- The fixed heel of a walking figure. At every step the figure rocks back on its rear edge while the front leg swings.
- Datum: the hip axis, on the figure's middle plane.
- Two side walls, 2.5 mm thick, are centred 20 mm either side of the middle. Each ends 71.1 mm below the hip in a tenon 7 mm long and 2.3 mm deep, centred 18 mm behind the hip.
- The heel must touch the board 73.6 mm below the hip, with its rear edge 24 mm behind. This sets the stride.
- The leg's rear edge comes to about 9 mm behind the hip at this height, and swings away forwards.
- Board: bare plywood sloping 10.5°.
- Load: 0.9 N at each step, and 50 N if someone leans on the head.
- No glue. 200 a year.

The heel's height and rear edge set the stride, so both come from a cut outline and the sheet's thickness, with nothing to adjust.

It is a strip of 2.5 mm linden plywood, laser-cut to 50 × 12 mm. Its thickness puts the underside 73.6 mm below the hip. The 12 mm length runs from 12 to 24 mm behind the hip, which leaves nearly 3 mm to the leg in front. The 50 mm width reaches 3.75 mm past each wall and steadies the figure sideways.

Two slots of 6.9 × 2.4 mm grip the tenons. These end 0.2 mm inside the underside, so that only the sole touches the board. Nothing else holds it: every step, and any hand on the head, pushes it further on. It can still be pulled off by hand.

The wood stays bare. The slope needs a friction coefficient of 0.19, and wood on wood gives at least about 0.3.

The part in CadQuery (millimetres):

```python
"""Heel sole, drawn about its own centre, 18 mm behind the hip axis and 72.35 mm below it: x runs across the figure, y rearward, z down to the board."""

import cadquery as cq

PLY = 2.5  # linden (shina) craft plywood, a special order; set it to each batch of sheet
GRIP = 0.1  # a slot is this much smaller than its tab; plates are also trapped or banded, but for the heel sole, which each step presses on
SIDE_Y = 20
HEEL_LENGTH = 12
HEEL_HALF = 25
TENON = 7


def cut_slot(body, length, at=(0, 0)):
    """Cuts a slot that grips a tab."""
    slot = (
        cq.Workplane("XY")
        .center(*at)
        .rect(PLY - GRIP, length - GRIP)
        .extrude(PLY, both=True)
    )
    return body.cut(slot)


half = HEEL_HALF
length = HEEL_LENGTH
mortise_y = SIDE_Y

strip = cq.Workplane("XY").box(2 * half, length, PLY).edges("|Z").fillet(0.5)
for y in (-mortise_y, mortise_y):
    strip = cut_slot(strip, TENON, (y, 0))

result = strip
```
